- Three of these set the distance between the magnet body and the fixed friction plate of a servo motor's brake. That distance decides the air gap.
- Between the two faces lie a 4.8 mm armature and a 5.0 mm friction disc; 0.2 mm must remain free, within 0.05 for the whole stack.
- An M5 screw runs through each spacer and clamps it with about 5 kN.
- Positions: on a 93 mm circle. The disc turns inside, 83 mm across; plate and magnet body end at 103 mm.
- The armature is notched round the spacers with 0.3 mm of play. They stop it turning while it slides, against 10 N m in all.
- 60,000 a year.

Length is what matters here: 4.8 + 5.0 + 0.2 = 10.0 mm. Both ends are ground to it, so the brake needs no shims or setting.

The outside is 8.5 mm. On its circle it clears the disc by 0.75 mm and stays 0.75 mm inside the plate's rim. With a 5.3 mm bore for the screw, 35 mm² of section is left, and 5 kN presses on it with about 144 MPa, which sintered steel bears.

The armature's 10 N m comes to 72 N on each spacer, which the clamped ends hold easily.

A plain ring like this is simple to press from powder, with bore and outside as formed; turning 60,000 from bar would make chips of the bore. Grinding the ends is the only cutting.

The model, in build123d:

```python
"""Brake spacer."""

from build123d import *

YOKE_Z = 110
BRAKE_GAP = 0.2
ARMATURE_T, SIDE_PLATE_T = 4.8, 3.9
DISC_T = 5
SPACER_D, SPACER_BORE = 8.5, 5.3
ARMATURE_Z = YOKE_Z - BRAKE_GAP - ARMATURE_T
DISC_Z = ARMATURE_Z - DISC_T
SIDE_PLATE_Z = DISC_Z - SIDE_PLATE_T
SPACER_L = YOKE_Z - SIDE_PLATE_Z - SIDE_PLATE_T
outer_d = SPACER_D
inner_d = SPACER_BORE
length = SPACER_L

with BuildPart() as p:
    with BuildSketch():
        Circle(outer_d / 2)
        Circle(inner_d / 2, mode=Mode.SUBTRACT)
    extrude(amount=length)

result = p.part
```
